- A stop for a lathe's carriage that can be clamped anywhere along the bed's front way and then set finely.
- Datum: the middle of the way's vee (y, toward the operator) and the flat ways (z).
- Way: 90° vee, 24 mm wide and 10 mm high. The bed's front edge is at y 17.5 and is 17 mm thick.
- Setting screw: M10 × 1, parallel to the bed at y 27, z 14. The carriage runs against its tip.
- Clamp plate underneath: two M6 screws from below at y 29, 22 mm apart. Its heel bears on the stop at y 36 to 42, z −16; its toe bears under the way at y 11 to 17.5.
- Work of 300 mm diameter, turning about y −76, z 179, must pass.
- Push along the bed: up to 2,600 N, where the feed clutch slips.
- Chips and coolant; 300 a year.

The stop has to sit square on the way wherever it is put, so it locates on the vee alone. I mill it from S235 bar, 64 × 50 × 42 mm, and blacken it, which adds no thickness in the groove.

- **Seat:** a 90° groove fits the vee's flanks. Behind the vee the underside stays 1 mm above the flats, and the front leg 1 mm off the bed's edge, so neither can lift it off the vee.
- **Landing:** between the vee and the leg the underside is only 0.05 mm above the flat. The clamp pulls at y 14; with 1 mm here too, the vee would bear only out to y 11, and the stop could tip. Now it lands on the flat, right over the pull. I mill this face in one clamping with the groove, to keep the 0.05 mm.
- **Leg:** it reaches down to z −16, where the clamp's heel bears, and holds the M6 threads, 16 mm deep.
- **Height:** the top is at z 34. Its inner edge is √(54² + 145²) = 155 mm from the work's axis, outside the 150 mm radius.
- **Grip:** the M6 holes are at y 24, which leaves 2.5 mm of wall toward the bed. At 8,000 N a screw, the clamp's leverage puts 2 × 8,000 × 15/25 = 9,600 N on the way. Even with the whole pull on the flat, friction of 0.15 above and below the way holds 0.15 × 9,600 × 2 = 2,880 N, more than the 2,600 N at which the clutch slips. At the brief's y 29 only 2 × 8,000 × 10/25 = 6,400 N would reach the way. Even all on the vee, that holds 0.15 × 6,400 × (1 + √2) = 2,300 N, 300 N short, and the stop would creep first. The friction is an estimate, so the grip is still to be tested.
- **Asked of the clamp plate's designer:** move the plate's two screw holes from y 29 to y 24 as well, still 22 mm apart. Without that the plate doesn't fit this stop.

CAD program (FreeCAD, mm):

```python
"""Carriage stop.

Here y = 0 is the work's axis and y points away from the operator: the brief's y is -76 - y. z is the brief's.
"""

import FreeCAD as App
import Part
from FreeCAD import Vector

BED_HALF = 93.5
FRONT_VEE = -76
VEE_HALF = 12
SHEAR = 17
STOP_LONG = 42
STOP_AT = (-103, 14)
STOP_SCREWS = [(10, -100), (32, -100)]  # y 24; the clamp plate's holes have yet to move here from y 29
LAND_GAP = 0.05  # between the vee and the leg, where the clamp's pull lands on the flat way


def prism(outline, a, b):
    """Extrudes an outline of (y, z) points from a to b along X."""
    points = [Vector(a, y, z) for y, z in outline]
    face = Part.Face(Part.makePolygon(points + points[:1]))
    return face.extrude(Vector(b - a, 0, 0))


def vee(y, play=0):
    """The groove that sits on a way: its mouth's two corners, and its apex."""
    half = VEE_HALF + play + 1
    return [(y - half, -1), (y + half, -1), (y, VEE_HALF + play)]


y = -BED_HALF - 1
piece = prism([(-118, 1 - SHEAR), (y, 1 - SHEAR), (y, LAND_GAP), (FRONT_VEE, LAND_GAP), (FRONT_VEE, 1), (-54, 1), (-54, 34), (-118, 34)], 0, STOP_LONG)
top_edges = [
    e for e in piece.Edges
    if abs(e.CenterOfMass.z - 34) < 1e-6 and abs(e.CenterOfMass.x - STOP_LONG / 2) < 1e-6
]
piece = piece.makeFillet(6, top_edges)

cutters = [
    prism(vee(FRONT_VEE), 0, STOP_LONG),
    Part.makeCylinder(5, STOP_LONG, Vector(0, *STOP_AT), Vector(1, 0, 0)),
]
for u, v in STOP_SCREWS:
    cutters.append(Part.makeCylinder(3, SHEAR, Vector(u, v, -SHEAR)))
piece = piece.cut(cutters)

result = piece.removeSplitter()
Part.show(result)
```
